- Job: keeps the two side plates of a small helicopter's frame at their distance, where no other block stands between them.
- Neighbours: two aluminium plates, each 2 mm thick, with inner faces 50 mm apart. Each has a 3.4 mm hole on the spacer's axis.
- M3 screws or studs come through those holes from outside and reach 6 to 7 mm past the inner faces.
- Two of the four also carry a light cover, whose eyes are bored to suit the spacer.
- Load: an M3 screw tightened to 1 N·m pulls about 1.7 kN.
- Engine vibration, outdoor air with salt.
- 120 a year.

The length is fixed by the plates: 50 mm. Everything else follows from an M3 screw at each end.

I turn it from 6061-T6 bar, black anodised against salt. The diameter is 7 mm. With 0.3 mm chamfers, the end face bears on a ring from 3.4 to 6.4 mm, or 23 mm², so 1.7 kN presses it with 74 MPa.

Each end has 8.5 mm of M3 thread. The longest stud enters 7 mm, so nothing bottoms before it clamps, and the shortest screw still holds over two diameters' length, 6 mm. The core holes end in a drill point and leave the middle solid. A plain round outside lets the cover's eyes slide on from either end.

CAD program (OpenSCAD, mm):

```openscad
// Frame spacer.

$fn = 96;

GAP = 50;
SPACER_D = 7;
PITCH = 0.5;  // M3, ISO metric coarse
eps = 0.01;

d = SPACER_D;
length = GAP;
edge = 0.3;

// A rod along z with a chamfer at both ends.
module rod(d, length, edge) {
    r = d / 2;
    rotate_extrude()
        polygon([
            [0, 0], [r - edge, 0], [r, edge],
            [r, length - edge], [r - edge, length], [0, length]
        ]);
}

// Blind thread: the core hole runs three pitches further and ends in the drill's point.
module tap(d, depth, pitch) {
    core = d - pitch;
    floor_z = depth + 3 * pitch;
    rotate_extrude()
        polygon([
            [0, -eps], [d / 2, -eps], [d / 2, depth],
            [core / 2, depth], [core / 2, floor_z], [0, floor_z + 0.3 * core]
        ]);
}

difference() {
    rod(d, length, edge);
    tap(3, 8.5, PITCH);
    translate([0, 0, length])
        rotate([180, 0, 0])
            tap(3, 8.5, PITCH);
}
```
